Where the chuck comes out of the tower wall there is an open ring that sparks and dust would enter. Close it with a trim ring on the outside of the wall.

Datum is the wall's outer face and the nominal chuck axis. The wall is 2 mm sheet with a 280 mm hole, and six 11 mm holes on a 296 mm circle, the first 30 degrees from horizontal. The chuck body is 270 mm in diameter, turns at up to 120 rpm and reaches from 8 mm behind the wall to 16 mm in front. When the jaws are fully open, the corners of their sliders stand out to 136.1 mm from the chuck's axis, from 2 to 16 mm in front of the wall. The chuck is aligned to the machine, not to the wall, so its axis may end up 3.5 mm from the middle of the hole in any direction. The ring must still run concentric with it. Behind the wall lies a loose clamp ring with M4 threads on the same 296 mm circle. The operator sees this part all day. We need 120 a year.

The ring has to follow the chuck, so it floats on the wall: its M4 screws pass through the 11 mm holes into the clamp ring and are tightened once the chuck is true.

The bore is 273 mm, which leaves 1.5 mm round the turning body. The corners of the fully open sliders pass it by only 0.4 mm, so the ring is centred with 1.4 mm shims at three places round the body before its screws are tightened. Moved 3.5 mm aside, its edge just reaches the edge of the 280 mm hole, so no gap opens. The outside diameter is 315 mm, enough to cover the 11 mm holes in every position.

It is turned from 6061 tube. Aluminium does not rust where paint would be scorched by sparks, and turning gives the true bore that the narrow gap needs. The ring is 12 mm thick, so its front stays 4 mm behind the chuck body's. Six counterbores, 4.5 mm deep, sink the screw heads. The edges of rim and bore are broken by 0.8 mm; those of the screw holes are only deburred.

CAD program (OpenSCAD, mm):

```openscad
// Chuck bezel.

$fn = 96;

BEZEL_D = 315;
BEZEL_BORE = 273;
BEZEL_T = 12;
BEZEL_PCD = 296;
M4_CLEARANCE = 4.5;
M4_HEAD = 8;
M4_SINK = 4.5;
LEAD_IN = 0.8;
eps = 0.01;

module circle_of(pcd, count, start = 0) {
    for (k = [0 : count - 1])
        rotate(start + 360 * k / count)
            translate([pcd / 2, 0, 0])
                children();
}

// A through hole with a sunk head, down from z = depth
module clearance_hole(d, head_d, depth, sink) {
    translate([0, 0, -eps])
        cylinder(d = d, h = depth + 2 * eps);
    translate([0, 0, depth - sink])
        cylinder(d = head_d, h = sink + eps);
}

// A ring with a lead-in at both ends of its outside and its bore
module ring(d, bore, t) {
    rotate_extrude($fn = 360)
        polygon([
            [d / 2 - LEAD_IN, 0],
            [d / 2, LEAD_IN],
            [d / 2, t - LEAD_IN],
            [d / 2 - LEAD_IN, t],
            [bore / 2 + LEAD_IN, t],
            [bore / 2, t - LEAD_IN],
            [bore / 2, LEAD_IN],
            [bore / 2 + LEAD_IN, 0]
        ]);
}

difference() {
    ring(BEZEL_D, BEZEL_BORE, BEZEL_T);
    circle_of(BEZEL_PCD, 6, 30)
        clearance_hole(M4_CLEARANCE, M4_HEAD, BEZEL_T, M4_SINK);
}
```
